A plug-on wing is kept from sliding off by sprung catches, worked by a finger under the wing. Design one of them; we need 6,000 a year.

Take the joint's plane and the catch's centre as datum. On the fuselage side is a 2 mm plate with an oval opening, 14 × 6.5 mm, long side fore and aft, centred on the datum. Its edge has a 30° ramp that shifts you 1 mm as the wing goes on. On the wing side you slide fore and aft by 2.5 mm in a pocket 20.5 mm long and 8.7 mm wide, between depths of 2 and 10.5 mm. It reaches 12 mm from the datum on the latching side, and opens towards the fuselage through a slot 16.5 × 6.5 mm. A coil spring, 5 mm across and 19 mm long when fitted, lies in the same pocket and pushes you shut with about 2 N. The wing's lower skin is 9.5 to 11 mm below the datum, with an opening for your finger piece. A sideways jolt pulls with 16 N; assume that one catch takes it all.

It must slide dry, snap in thousands of times and carry 16 N, which suits moulded nylon.

An oval head, 13 × 6 mm, passes the opening when the hook is pushed 2.5 mm. Released, it overlaps the plate's edge by 2 mm. The load then acts 4 mm from the stem: 64 N·mm over about 8 mm³ is 8 MPa, low for nylon. A 30° ramp on the head moves the hook 1.4 mm; with the plate's 1 mm that is 2.4 mm, enough to clear the 2 mm overlap.

The body is a trough, 18 mm long and 8.4 mm wide, and the spring lies inside it against an end wall of 1.5 mm. That saves a separate spring pocket. A window through the plate under the head lets the mould's core form the catch, so no side slide is needed. That core slides 4.35 mm along the other mould half, and with no taper it would soon wear and leave flash. These faces therefore have 3°, and so has the stem's flat beside them: the core widens by 0.23 mm a side from the head to the plate, to 6.46 mm, and at 1° through the plate to 6.54 mm. The trough is 6.6 mm wide inside, so that the core can be drawn out through it, which leaves walls of 0.9 mm at the plate.

The tab reaches 17 mm down, 6 to 7.5 mm below the skin, and ends in a pad 13 mm wide for the finger.

CAD program (FreeCAD, mm):

```python
"""Wing hook B, for the right wing's front catch and the left wing's rear one. It is hook A mirrored: x runs from the joint's plane toward the fuselage, y the way that it lets go."""

import math
import FreeCAD as App
import Part
from FreeCAD import Vector

DRAFT = 1
SHUT_OFF = 3  # degrees, where the core slides along the other mould half
WING_RIB = 14
RIB_FACE = 2
TENON = 2.4
HOOK_HEAD, HOOK_H, HOOK_HEAD_T = 13, 6, 3
HOOK_TRAVEL = 2.5
HOOK_STEM = 8
HOOK_TROUGH = 6.6  # inside width, just more than the window's
RAMP = 30
HEAD_RAMP = 1.4
HOOK_FRONT, HOOK_BACK, HOOK_BODY_H, HOOK_LUG = -12, 6, 8.4, 1.5
HOOK_TAB, HOOK_TAB_AT, HOOK_PAD, HOOK_TAB_DROP, HOOK_PLATE = 5.5, 1.25, (13, 4.8), 17, 2.5
SHEET = 1
HOOK_DEPTH = WING_RIB - TENON - SHEET - 0.1


def tan(degrees):
    return math.tan(math.radians(degrees))


def slot(x, y, length, height):
    """An oval outline across x, its middle at y."""
    r = height / 2
    y0, y1 = y - length / 2 + r, y + length / 2 - r
    return Part.Wire([
        Part.LineSegment(Vector(x, y0, -r), Vector(x, y1, -r)).toShape(),
        Part.Arc(Vector(x, y1, -r), Vector(x, y1 + r, 0), Vector(x, y1, r)).toShape(),
        Part.LineSegment(Vector(x, y1, r), Vector(x, y0, r)).toShape(),
        Part.Arc(Vector(x, y0, r), Vector(x, y0 - r, 0), Vector(x, y0, -r)).toShape(),
    ])


def hook_head(x0, x1, part=0):
    """The oval head's outline between two heights: all of it, or its stem (1)."""
    head = Part.Face(slot(x0, -HOOK_TRAVEL, HOOK_HEAD, HOOK_H)).extrude(Vector(x1 - x0, 0, 0))
    if part:
        y = HOOK_HEAD / 2 - HOOK_TRAVEL - HOOK_STEM
        head = head.common(Part.makeBox(x1 - x0, 20, 20, Vector(x0, y, -10)))
    return head


def trough(x, inset):
    """The outline of the trough's walls across x, open at the back."""
    y0, y1, z = HOOK_FRONT + inset, HOOK_BACK - inset, HOOK_BODY_H / 2 - inset
    inner_y, inner_z = HOOK_FRONT + HOOK_LUG - inset, HOOK_TROUGH / 2 + inset
    points = [(y0, -z), (y1, -z), (y1, -inner_z), (inner_y, -inner_z),
              (inner_y, inner_z), (y1, inner_z), (y1, z), (y0, z), (y0, -z)]
    return Part.makePolygon([Vector(x, py, pz) for py, pz in points])


def window(x, grow):
    """The outline of the core under the overhang: an oval cut off at the stem."""
    r = HOOK_H / 2 + grow
    y0 = -HOOK_TRAVEL - (HOOK_HEAD - HOOK_H) / 2
    y1 = HOOK_HEAD / 2 - HOOK_TRAVEL - HOOK_STEM + grow
    return Part.Wire([
        Part.LineSegment(Vector(x, y0, -r), Vector(x, y1, -r)).toShape(),
        Part.LineSegment(Vector(x, y1, -r), Vector(x, y1, r)).toShape(),
        Part.LineSegment(Vector(x, y1, r), Vector(x, y0, r)).toShape(),
        Part.Arc(Vector(x, y0, r), Vector(x, y0 - r, 0), Vector(x, y0, -r)).toShape(),
    ])


HOOK_FOOT, HOOK_CATCH = RIB_FACE + 0.1, -RIB_FACE - 0.25


def make_wing_hook_a():
    """x from the joint's plane into the wing, y the way that it lets go. The window under the head lets the core form the catch."""
    back, foot = HOOK_FOOT + HOOK_PLATE, HOOK_CATCH - HOOK_HEAD_T + HEAD_RAMP / tan(RAMP)
    tip = Part.makeLoft([
        slot(foot, -HOOK_TRAVEL, HOOK_HEAD, HOOK_H),
        slot(HOOK_CATCH - HOOK_HEAD_T, HEAD_RAMP / 4 - HOOK_TRAVEL, HOOK_HEAD - 1.5 * HEAD_RAMP, HOOK_H - HEAD_RAMP),
    ], True, True)
    head = hook_head(foot, HOOK_CATCH)
    stem = hook_head(HOOK_CATCH, HOOK_FOOT, 1)

    plate = Part.makeBox(HOOK_PLATE, HOOK_BACK - HOOK_FRONT, HOOK_BODY_H,
                         Vector(HOOK_FOOT, HOOK_FRONT, -HOOK_BODY_H / 2))
    tab = Part.makeBox(HOOK_PLATE, HOOK_TAB, HOOK_TAB_DROP,
                       Vector(HOOK_FOOT, HOOK_TAB_AT - HOOK_TAB / 2, -HOOK_TAB_DROP))
    pad_y = HOOK_TAB_AT + HOOK_TAB / 2 - HOOK_PAD[0]
    pad = Part.makeBox(HOOK_PLATE, HOOK_PAD[0], HOOK_PAD[1], Vector(HOOK_FOOT, pad_y, -HOOK_TAB_DROP))
    tab = tab.fuse(pad).removeSplitter()
    corners = [e for e in tab.Edges
               if e.BoundBox.XLength > HOOK_PLATE - 0.01
               and (e.CenterOfMass.z < -HOOK_TAB_DROP + 0.01 or e.CenterOfMass.y < pad_y + 0.01)]
    tab = tab.makeFillet(2, corners)

    top = HOOK_DEPTH - 0.2
    walls = Part.makeLoft([trough(back, 0), trough(top, (top - back) * tan(DRAFT * 0.6))], True, True)
    hook = tip.multiFuse([head, stem, plate, tab, walls]).removeSplitter()

    shut = (HOOK_FOOT - HOOK_CATCH) * tan(SHUT_OFF)
    # the core under the overhang, and its window
    hook = hook.cut(Part.makeLoft([
        window(HOOK_CATCH, 0),
        window(HOOK_FOOT, shut),
        window(back, shut + HOOK_PLATE * tan(DRAFT)),
    ], True, True))

    # the stem is cored
    y = (HOOK_HEAD - HOOK_STEM) / 2 - HOOK_TRAVEL
    inset = (back - HOOK_CATCH) * tan(DRAFT)
    hook = hook.cut(Part.makeLoft([
        slot(back, y, HOOK_STEM - 3.6, HOOK_H - 3.6),
        slot(HOOK_CATCH, y, HOOK_STEM - 3.6 - 2 * inset, HOOK_H - 3.6 - 2 * inset),
    ], True, True))
    return hook.removeSplitter()


piece = make_wing_hook_a()

result = piece.mirror(Vector(0, 0, 0), Vector(1, 0, 0))
Part.show(result)
```
